- Barrel of a guided air cylinder, 4,000 a year. Distances run forward from its rear face.
- The 20 mm piston seal sweeps from 8.5 to 46 mm.
- Rear cover: 21.92 mm disc on a step at 2.5 mm; its lip fills a 22.8 mm groove from 1.0 to 1.7 mm.
- Front cover: 19.9 mm spigot from 57.5 mm, 21.8 mm flange on a step at 62.9 mm, then a DIN 472 22 x 1 circlip from 64.8 mm.
- Two bushings, 8.025 x 10 mm, pressed flush with the front at 67.5 mm, at x = y = ±12.75 mm. Their 5.95 mm rods reach back to 13 mm.
- Brackets at x = -y = ±12.75 mm: M5 screws through with sunk heads, or M6 threads, from either end.
- Two M5 ports (ISO 16030) on the +y face; 4 mm C-slot switches on the others.
- 15 bar proof; 1,150 N outward on each cover.
- Room: 40 x 40 mm.

Six undercut switch slots along the whole length call for an extrusion, and 4,000 a year pays for its die. 6063-T6 extrudes cleanly and takes a hard anodised skin, on which the seal runs after the bore is honed.

A 36 mm square leaves 1.25 mm outside the 8 mm bushing seats and 0.75 mm outside the 9 mm counterbores. The seats are 11 mm deep, so 1 mm behind each bushing holds grease. Behind that the hole is 6.3 mm for 6 mm, then 7 mm to the rear, clear of the rod.

The ports are 7.2 mm deep for tap and chips, with 0.8 mm left above the bore. Passages of 1.5 mm enter at 4.5 and 57 mm, both outside the seal's sweep. The rear one lies 1 mm behind its port's axis.

The 1.5 mm land ahead of the circlip groove and the 1 mm land behind the rear groove carry the covers' 1,150 N.

CAD program (CadQuery, mm):

```python
"""Body."""

import math
import cadquery as cq

BORE = 20
STROKE = 35
EDGE = 0.3  # chamfer on edges and mouths
CONE = 30  # half angle of the seals' lead-in at the front of the bore
CONE_SLOPE = math.tan(math.radians(CONE))
BODY_W = 36
BODY_L = 32.5 + STROKE
BODY_R = 5
LINE_PITCH = 12.5  # two fine grooves along the port face
LINE_W = 1
LINE_DEPTH = 0.4
LINE_R = 0.2  # blends their lips into the face
SLOT_PITCH = 9  # two switch slots in each of the other three faces
SLOT_MOUTH = 3.3
SLOT_D = 4.2  # takes a 4 mm round cylinder switch (C-slot)
SLOT_SINK = 2.7  # from the face to the middle of the round
SLOT_R = 0.4
SLOT_SIDES = (90, 180, 270)  # from the port face
PORT_D, PORT_PITCH, PORT_CORE = 5, 0.8, 4.2
PORT_MOUTH = 5.5
PORT_TAPPED = 6  # to the tap's tip, which leaves 4.8 of full thread where the standard asks 4.5
PORT_DEPTH = PORT_TAPPED + 1.5 * PORT_PITCH  # deeper by the chip room under the tap
PORT_REAR = 5.5
PORT_FRONT = BODY_L - 10.5
PASSAGE_D = 1.5
PASSAGE_REAR = PORT_REAR - 1  # opens behind the piston
HOLE_SQUARE = 25.5
GUIDES = [(side * HOLE_SQUARE / 2, side * HOLE_SQUARE / 2) for side in (1, -1)]
MOUNTS = [(-x, y) for x, y in GUIDES]
MOUNT_D = 6
MOUNT_CORE = 5.2
MOUNT_REACH = 18  # end of the thread, from each face
MOUNT_SINK_D, MOUNT_SINK = 9, 5.5  # for an ISO 4762 M5 head
GUIDE_NECK_D = 6.3
GUIDE_NECK_END = 17  # from the front face
GUIDE_RELIEF_D = 7
BUSH_SEAT_D, BUSH_SEAT = 8, 11  # H7; it leaves 1.25 of wall to the body's faces
BACK_Z = 1
BACK_SEAT_D, BACK_RIM = 22, 1.5
BACK_STEP = BACK_Z + BACK_RIM
LIP_D, LIP_T = 22.8, 0.7  # the groove, and the lip that fills it
SEAT_D, SEAT_DEPTH, SEAT_LEAD = 22, 4.6, 0.5
FLANGE_T = 1.9
CLIP_Z = BODY_L - SEAT_DEPTH + FLANGE_T
CLIP_GROOVE = 23
CLIP_SLOT = 1.2


def turned(*outline):
    """A solid revolved about Z, from (diameter, z) corners."""
    points = [(d / 2, z) for d, z in outline]
    return cq.Workplane("XZ").polyline(points).close().revolve(360, (0, 0, 0), (0, 1, 0))


def disc(diameter, z, length):
    """The cutter of a plain groove."""
    return cq.Workplane("XY", origin=(0, 0, z)).circle(diameter / 2).extrude(length)


def cone_depth(small, large):
    return (large - small) / 2 / CONE_SLOPE


def arc_radius(width, depth):
    """The radius of a round groove of that width and depth."""
    return (width**2 / 4 + depth**2) / (2 * depth)


def extrusion():
    """The extrusion with its slots and grooves, before its corners are rounded."""
    neck = math.sqrt(SLOT_D**2 - SLOT_MOUTH**2) / 2 - SLOT_SINK
    slot = (
        cq.Workplane("XY")
        .moveTo(-SLOT_MOUTH / 2, SLOT_SINK)
        .lineTo(-SLOT_MOUTH / 2, neck)
        .threePointArc((0, -SLOT_SINK - SLOT_D / 2), (SLOT_MOUTH / 2, neck))
        .lineTo(SLOT_MOUTH / 2, SLOT_SINK)
        .close()
        .extrude(BODY_L)
    )
    line_r = arc_radius(LINE_W, LINE_DEPTH)
    lines = (
        cq.Workplane("XY")
        .center(0, BODY_W / 2 + line_r - LINE_DEPTH)
        .rarray(LINE_PITCH, 1, 2, 1)
        .circle(line_r)
        .extrude(BODY_L)
    )
    profile = cq.Workplane("XY").rect(BODY_W, BODY_W).extrude(BODY_L)
    for side in SLOT_SIDES:
        for x in (-SLOT_PITCH / 2, SLOT_PITCH / 2):
            profile = profile.cut(slot.translate((x, BODY_W / 2, 0)).rotate((0, 0, 0), (0, 0, 1), side))
    profile = (
        profile.edges("|Z")
        .filter(lambda e: min(abs(e.Center().x), abs(e.Center().y)) < SLOT_PITCH)
        .fillet(SLOT_R)
    )
    return (
        profile.cut(lines)
        .edges("|Z")
        .filter(lambda e: e.Center().y > BODY_W / 2 - LINE_R / 2 and abs(e.Center().x) < LINE_PITCH / 2 + LINE_W)
        .fillet(LINE_R)
    )


rear, front = cq.Workplane("YX"), cq.Workplane("XY", origin=(0, 0, BODY_L))
port_face = cq.Workplane("ZX", origin=(0, BODY_W / 2, 0))
step, mouth = BODY_L - SEAT_DEPTH, BORE + 2 * SEAT_LEAD

body = (
    cq.Workplane("XY")
    .rect(BODY_W, BODY_W)
    .extrude(BODY_L)
    .edges("|Z")
    .fillet(BODY_R)
    .faces("<Z or >Z")
    .edges()
    .chamfer(EDGE)
    .intersect(extrusion())
)
body = body.cut(
    turned(
        (0, 0), (BACK_SEAT_D + 2 * EDGE, 0), (BACK_SEAT_D, EDGE), (BACK_SEAT_D, BACK_STEP), (BORE, BACK_STEP),
        (BORE, step - cone_depth(BORE, mouth)), (mouth, step), (SEAT_D, step),
        (SEAT_D, BODY_L - EDGE), (SEAT_D + 2 * EDGE, BODY_L), (0, BODY_L),
    )
)
body = body.cut(disc(LIP_D, BACK_Z, LIP_T)).cut(disc(CLIP_GROOVE, CLIP_Z, CLIP_SLOT))

# Mounting holes, counterbored and tapped from both ends
body = body.copyWorkplane(front).pushPoints(MOUNTS).hole(MOUNT_CORE)
for end in (rear, front):
    body = (
        body.copyWorkplane(end)
        .pushPoints(MOUNTS)
        .cboreHole(MOUNT_D, MOUNT_SINK_D, MOUNT_SINK, MOUNT_REACH)
        .pushPoints(MOUNTS)
        .cskHole(MOUNT_SINK_D, MOUNT_SINK_D + EDGE, 90, MOUNT_SINK)
    )

# Guide holes: bushing seat, neck, and relief to the rear face
body = (
    body.copyWorkplane(front)
    .pushPoints(GUIDES)
    .hole(GUIDE_NECK_D)
    .pushPoints(GUIDES)
    .cskHole(BUSH_SEAT_D, BUSH_SEAT_D + 2 * EDGE, 90, BUSH_SEAT)
    .copyWorkplane(rear)
    .pushPoints(GUIDES)
    .cskHole(GUIDE_RELIEF_D, GUIDE_RELIEF_D + 2 * EDGE, 90, BODY_L - GUIDE_NECK_END)
)

# Ports and their passages
ports = [(PORT_REAR, 0), (PORT_FRONT, 0)]
passages = [(PASSAGE_REAR, 0), (PORT_FRONT, 0)]
body = (
    body.copyWorkplane(port_face)
    .pushPoints(ports)
    .cskHole(PORT_D, PORT_MOUTH, 90, PORT_TAPPED)
    .pushPoints(ports)
    .hole(PORT_CORE, PORT_DEPTH)
    .pushPoints(passages)
    .hole(PASSAGE_D, BODY_W / 2)
)

result = body
```
